The motor of each rover side stands in a box between two wheels; please design the box's lower half. It keeps out soil and stones that the treads throw up.

Datum: drive axis, y up, z outward from the drive plate's inner face. Two frames carry the part, one at z 0 to 16, the other at z 232.5 to 240.5. Both have the same outline: a level bottom between (±30, −110.5), and straight flanks up to shoulders at (±92, 57). In their edges are M4 threads, in rows at z 8 and z 236.5: two in each flank, at a quarter and three quarters of its length, and one in the middle of the bottom. A hood covers the top; it slides on and off along z, while the outer frame is out. Below each shoulder it forms a groove 2.1 mm wide, from 0.3 mm inside the flank line to 1.8 mm outside it, which has to receive this part's upper edge. The treads turn at radius 255 mm about (±337.5, −134.7). People may grab the box, but it carries no machine load. Four a year.

Stones and wet soil come from below and from both sides, so I want no seam there. One piece of 1.5 mm 5052 sheet, laser-cut and folded twice, makes bottom and both flanks. The press brake can't finish it alone: with both bends at their full 70°, the edge of the flank folded first would stand 5 mm from the punch's middle plane, 204 mm up, and strike punch or ram. Both bends therefore stop at 55° there, which leaves 76 mm, and the flanks are pressed in the last 15° by hand, over a block clamped to the bottom.

The sheet lies on the outside of both frames and runs their full 240.5 mm, so it covers the drive plate's edge too. Ten 4.5 mm holes meet the M4 threads, five at each end. The screws hold the sheet to the frames' shape. A hand that grabs the box from below meets the cut edge at z 0, which would be sharp as the laser leaves it. All cut edges are therefore broken by 0.3 mm on the flat blank, before it is folded; the program draws them square and gives the break as a note.

The flanks stop 3 mm short of the shoulders, measured along the slope. The edge therefore can't strike the bottom of the hood's groove before the hood is seated, and 1.5 mm of sheet has 0.6 mm of play across the groove. Nothing has to be riveted between the halves, so the hood still comes off. The flanks keep about 40 mm from the treads, which lets small stones fall through.

The part in FreeCAD (millimetres):

```python
"""Box trough."""

import FreeCAD as App
import Part
from FreeCAD import Vector

CLEAR = {3: 3.4, 4: 4.5, 5: 5.5, 6: 6.6, 8: 9, 10: 10.1}
ROCKER_OUT = 355
DRIVE_PLATE_T = 16
SHEET, BEND = 1.5, 1.5
BOX_OUT = 595.5
FRAME_T = 8
BOX_SHOULDER, BOX_BOTTOM = Vector(92, 57, 0), Vector(30, -110.5, 0)  # inside the sheet, from the drive axis
TROUGH_SHORT = 3


def both_hands(points):
    return [*points, *[Vector(-p.x, p.y, p.z) for p in reversed(points)]]


BOX_CORNERS = both_hands([BOX_BOTTOM, BOX_SHOULDER])


def on_box(a, b, share):
    """A screw spot on the box's inner outline, between two of its corners."""
    return a + (b - a) * share, (b - a).cross(Vector(0, 0, 1)).normalize()


TROUGH_SPOTS = [
    *[on_box(*BOX_CORNERS[0:2], s) for s in (0.25, 0.75)],
    *[on_box(*BOX_CORNERS[2:4], s) for s in (0.25, 0.75)],
    on_box(BOX_CORNERS[3], BOX_CORNERS[0], 0.5),
]
BOX_LONG = BOX_OUT - ROCKER_OUT
BOX_ROWS = [DRIVE_PLATE_T / 2, BOX_LONG - FRAME_T / 2]
TROUGH_FLANK = (BOX_SHOULDER - BOX_BOTTOM).normalize()


def bend_edges(shape, y):
    """The long edges at the two bends, at height y."""
    return [
        e for e in shape.Edges
        if abs(e.CenterOfMass.y - y) < 0.01 and abs(e.CenterOfMass.z - BOX_LONG / 2) < 0.01
    ]


def make_box_trough():
    # Section of folded sheet, the metal lies outside the corners
    top = BOX_SHOULDER - TROUGH_FLANK * TROUGH_SHORT
    out = TROUGH_FLANK.cross(Vector(0, 0, 1))
    down = Vector(0, -1, 0)
    outer_bottom = BOX_BOTTOM + (out + down) * (SHEET / (1 + out.dot(down)))
    inner = both_hands([top, BOX_BOTTOM])
    outer = both_hands([top + out * SHEET, outer_bottom])
    section = [*inner, *reversed(outer)]
    part = Part.Face(Part.makePolygon([*section, section[0]])).extrude(Vector(0, 0, BOX_LONG))

    # BEND is the inside radius
    part = part.makeFillet(BEND, bend_edges(part, BOX_BOTTOM.y))
    part = part.makeFillet(BEND + SHEET, bend_edges(part, BOX_BOTTOM.y - SHEET))

    holes = [
        Part.makeCylinder(CLEAR[4] / 2, 3 * SHEET, at - normal * SHEET + Vector(0, 0, z), normal)
        for z in BOX_ROWS
        for at, normal in TROUGH_SPOTS
    ]
    return part.cut(holes)


result = make_box_trough()
Part.show(result)
```
